This is the sprung lid of a trailer socket that sits on a towbar, hinge uppermost. It keeps out spray when shut, and holds the plug in when the plug is home.

Measure from the plug's axis and the front rim of the socket's collar. The collar is 39.2 mm outside and 37.2 mm inside. The hinge pin, 2.9 mm, lies 30.3 mm above the axis and 5 mm behind the rim, between lugs 18.2 mm apart. A coil spring 7.9 mm across and 12.7 mm long sits round the pin. One leg must push the lid shut; the other runs down to the body 5.8 mm left of centre. Below the collar, the body is clear to 15 mm behind the rim.

At 110° open, a buttress 7 mm wide stops the lid's back 5.4 mm from the pin's axis, on an arm of 6 to 7 mm. Allow a 50 N shove at the free edge there. The plug has a shoulder on a 28 mm neck, 40 mm in front of the rim. We need 100,000 a year.

A 50 N shove about 53 mm from the pin becomes up to 450 N at the stop, so I want metal: A380, die-cast, with only the pin hole drilled.

The lid is a shallow dish, 43.4 mm across. A groove in it lands on the collar's rim, which is the closed stop. The outer rim laps 2.5 mm over the collar and an inner ring enters the bore, so water has to turn twice.

The hook is 27.5 mm wide and drops 10.5 mm, which stays clear of the body. Its lower edge is an arc of 14.8 mm radius, to sit over the 28 mm neck behind the shoulder.

Two ears, 17.2 mm over their outsides, leave 0.5 mm at each lug. A hood roofs the 14 mm between them and covers the spring. It is 5.5 mm deep with a rounded root, because the shove bends it there. It ends in a heel plate for the spring's leg, notched on the left for the other leg. All of it draws one way.

The part in FreeCAD (millimetres):

```python
"""Lid, as it lies when shut: x = y = 0 is the plug's axis, with the hinge toward +y and the front toward +z.

z = 0 is the edge of the lid's outer rim, 2.5 mm behind the front rim of the collar.
Only HINGE_Z and COLLAR_Z are heights above the rear face of the socket's body.
"""

import FreeCAD as App
import Part
from FreeCAD import Vector
from math import atan2, cos, radians, sin, tan

DRAFT = 1.5
CORE_DRAFT = 2
RECESS_DRAFT = 3
LUG_DRAFT = 1
EDGE_R, CORNER_R, CHAMFER = 0.6, 1, 0.2
COLLAR_Z = 45
WALL = 1.5
HINGE_Y, HINGE_Z, HINGE_D = 30.3, 40, 3
LID_R, RIM_T, RIM_H, GROOVE_Z, GROOVE_DRAFT = 21.7, 1, 3.3, 2.5, 6
LID_H, CROWN_R, CROWN_Z = 7, 16, 6  # domed outside
RING_R, RING_Z, DISH_R, DISH_Z = 16.8, 0.7, 14.7, 4.6
HOOK_W, HOOK_Y, HOOK_T, HOOK_H, HOOK_CORNER = 27.5, -22.9, 2.1, 2.9, 1.5
HOOK_DROP, HOOK_ARC, HOOK_APEX = 10.5, 14.8, -3.7
EAR_IN, EAR_OUT, EAR_R, ROOT_Y = 7, 8.6, 3.8, 22.6
HOOD_GAP, HOOD_T, HEEL_L, HEEL_X = 3.7, 1.7, 5.6, -3.5
HOOD_H, ROOT_R = 5.5, 3  # a deep hood with a round root bears a hand on the open lid
TAB_X, TAB_W, TAB_L, TAB_DROP = 5.6, 3.6, 1.8, 1
PAD_R, PAD_DEPTH, PAD_TALL, PAD_WIDE, PAD_CORNER = 9.5, 0.4, (7.4, 8.2), (8.4, 6.6), 3.2
EYE_Z, HOOD_Y = HINGE_Z - (COLLAR_Z - GROOVE_Z), HINGE_Y + HOOD_GAP + HOOD_T
AXIS = Vector(0, 0, 1)


def lean(height, angle=DRAFT):
    """How far a drafted face runs in over a height."""
    return height * tan(radians(angle))


HEEL_OUT = HOOD_GAP + HOOD_T - lean(HEEL_L - EYE_Z)


def xz(*points):
    """Points of the plane y = 0."""
    return [Vector(x, 0, z) for x, z in points]


def outline(points):
    """The face inside a closed polygon."""
    return Part.Face(Part.makePolygon([*points, points[0]]))


def edges_at(shape, z, y=None):
    """The edges with their middle at a height and, if given, at a y."""
    return [
        e for e in shape.Edges
        if abs(e.CenterOfMass.z - z) < 0.01 and (y is None or abs(e.CenterOfMass.y - y) < 0.01)
    ]


def drafted(width, length, z0, z1, at=(0, 0), draft=DRAFT):
    """A block of width x length at z0 that narrows toward z1."""
    x, y, height = width / 2, length / 2, abs(z1 - z0)
    run = lean(height, draft)
    block = Part.makeWedge(-x, 0, -y, run - y, run - x, x, height, y, y - run, x - run)
    block.Placement = App.Placement(Vector(*at, z0), App.Rotation(Vector(1, 0, 0), 90 if z1 > z0 else -90))
    return block


def both_sides(*half):
    """An outline and its mirror image."""
    return [*half, *[(-x, z) for x, z in reversed(half)]]


def dome_middle(top, edge):
    """The middle of an arc that leaves the axis level at top and ends at edge."""
    half = atan2(top[1] - edge[1], edge[0])
    radius = edge[0] / sin(2 * half)
    return radius * sin(half), top[1] - radius * (1 - cos(half))


def dish(extra=0):
    """The room inside the lid's ring, under a domed floor."""
    top, edge = (0, LID_H - WALL + extra), (DISH_R, DISH_Z + extra)
    profile = Part.Wire([
        Part.Arc(*xz(top, dome_middle(top, edge), edge)).toShape(),
        Part.makePolygon(xz(edge, (RING_R - RIM_T, RING_Z), (RING_R, RING_Z), (RING_R, 0), (0, 0), top)),
    ])
    solid = Part.Face(profile).revolve(Vector(), AXIS, 360)
    return solid.makeFillet(EDGE_R, edges_at(solid, DISH_Z + extra))


def hook_block(depth, height):
    """A drafted block of the hook with round outer corners."""
    tall = abs(height)
    block = drafted(HOOK_W, depth, 0, tall, (0, HOOK_Y + depth / 2))
    for x, turn in ((HOOK_CORNER - HOOK_W / 2, 180), (HOOK_W / 2 - HOOK_CORNER, 270)):
        place = App.Placement(Vector(x, HOOK_Y + HOOK_CORNER, 0), App.Rotation(AXIS, turn))
        corner = Part.makeBox(2 * HOOK_CORNER, 2 * HOOK_CORNER, tall)
        cone = Part.makeCone(HOOK_CORNER, HOOK_CORNER - lean(tall), tall, Vector(), AXIS, 90)
        corner.Placement = place
        cone.Placement = place
        block = block.cut(corner).fuse(cone)
    block = block.removeSplitter()
    return block if height > 0 else block.rotated(Vector(), Vector(0, 1, 0), 180)


def pad(size, x, y):
    """A block with round corners, centred on x, y."""
    width, length = size
    block = Part.makeBox(width, length, LID_H, Vector(x - width / 2, y - length / 2, 0))
    return block.makeFillet(PAD_CORNER, edges_at(block, LID_H / 2))


drilled = True

# Hook: its concave edge drops over the neck of the plug, behind a shoulder
hook = hook_block(-HOOK_Y - DISH_R, HOOK_H).fuse(hook_block(HOOK_T, -HOOK_DROP)).removeSplitter()
hook = hook.makeFillet(
    HOOK_CORNER - CHAMFER,
    [e for e in edges_at(hook, HOOK_H) if e.CenterOfMass.y < -DISH_R - 1],
)
hook = hook.cut(Part.makeCylinder(HOOK_ARC, 2 * LID_R, Vector(0, 0, HOOK_APEX - HOOK_ARC), Vector(0, -1, 0)))

# Hood: two ears, roofed over the spring and ending in the heel
roof, tip, knee = HOOD_H - WALL, EYE_Z - HEEL_L, (HINGE_Y - 2, EYE_Z - EAR_R)
hood = outline([
    Vector(-2 * EAR_OUT, y, z) for y, z in [
        (DISH_R, 0), (ROOT_Y, 0), (ROOT_Y + CHAMFER, -TAB_DROP), knee,
        (HINGE_Y + HEEL_OUT - 2, tip), (HINGE_Y + HEEL_OUT, tip),
        (HOOD_Y, 0), (HOOD_Y - lean(HOOD_H), HOOD_H), (DISH_R, HOOD_H),
    ]
]).extrude(Vector(4 * EAR_OUT, 0, 0))
hood = hood.makeFillet(2 * EAR_R, edges_at(hood, knee[1], knee[0]))
hood = hood.makeFillet(EDGE_R, edges_at(hood, HOOD_H, HOOD_Y - lean(HOOD_H)))
hood = hood.common(
    outline(xz(*both_sides(
        (EAR_OUT - lean(LID_R, LUG_DRAFT), -LID_R), (EAR_OUT, 0), (EAR_OUT - lean(LID_H), LID_H)
    ))).extrude(Vector(0, 2 * HINGE_Y, 0))
)
side, run = EAR_IN + lean(roof - EYE_Z, CORE_DRAFT), lean(LID_R, CORE_DRAFT)
front, back = ROOT_Y - CHAMFER, HINGE_Y + HOOD_GAP
room = drafted(2 * (EAR_IN + run), back - front + 2 * run, roof - LID_R, roof, (0, (front + back) / 2), CORE_DRAFT)
room = room.makeFillet(ROOT_R, edges_at(room, roof, front))
notch = outline(xz(  # notch for the spring's body leg
    (HEEL_X, EYE_Z), (-side, EYE_Z), (-side - run, EYE_Z - LID_R), (HEEL_X + run, EYE_Z - LID_R)
)).extrude(Vector(0, 2 * HINGE_Y, 0))
tab = drafted(TAB_W, TAB_L + RIM_T, roof, -TAB_DROP, (TAB_X, ROOT_Y + (TAB_L - RIM_T) / 2))
hood = hood.cut(room).cut(notch).fuse(tab).removeSplitter()

# Pads: seven fields of the terminal map
pads = Part.makeCompound([
    pad(PAD_TALL, 0, 0),
    *[pad(PAD_TALL, PAD_R * cos(radians(a)), PAD_R * sin(radians(a))) for a in (30, 150, 210, 330)],
    pad(PAD_WIDE, 0, PAD_R),
    pad(PAD_WIDE, 0, -PAD_R),
]).common(dish(PAD_DEPTH))

rim = (LID_R - lean(RIM_H, RECESS_DRAFT), RIM_H)
top, crown = (0, LID_H), (CROWN_R, CROWN_Z)

# The shoulder's arc carries on from the dome without a kink
fall = 2 * atan2(LID_H - CROWN_Z, CROWN_R)
chord = atan2(CROWN_Z - RIM_H, rim[0] - CROWN_R)
reach = (rim[0] - CROWN_R) / cos(chord) / 2 / cos((chord - fall) / 2)
shoulder = (CROWN_R + reach * cos((chord + fall) / 2), CROWN_Z - reach * sin((chord + fall) / 2))

profile = Part.Wire([
    Part.Arc(*xz(top, dome_middle(top, crown), crown)).toShape(),
    Part.Arc(*xz(crown, shoulder, rim)).toShape(),
    Part.makePolygon(xz(rim, (LID_R, 0), (0, 0), top)),
])
lid = Part.Face(profile).revolve(Vector(), AXIS, 360)
lid = lid.rotated(Vector(), AXIS, 90)  # puts the seam under the hood
lid = lid.fuse(hook).fuse(hood).removeSplitter()
lid = lid.makeFillet(CORNER_R, [
    e for e in lid.Edges
    if RING_R < e.CenterOfMass.y < LID_R and 1 < e.CenterOfMass.z < RIM_H - 1
])
lid = lid.cut(dish()).cut(pads)

# Groove that lies on the collar
slope = lean(GROOVE_Z, GROOVE_DRAFT)
groove = outline(xz(
    (RING_R, 0), (LID_R - RIM_T, 0), (LID_R - RIM_T - slope, GROOVE_Z),
    (RING_R + slope, GROOVE_Z), (RING_R, RING_Z),
)).revolve(Vector(), AXIS, 360)
groove = groove.makeFillet(EDGE_R, edges_at(groove, GROOVE_Z))
lid = lid.cut(groove)
if drilled:
    lid = lid.cut(Part.makeCylinder(HINGE_D / 2, LID_R, Vector(-LID_R / 2, HINGE_Y, EYE_Z), Vector(1, 0, 0)))

result = lid
Part.show(result)
```
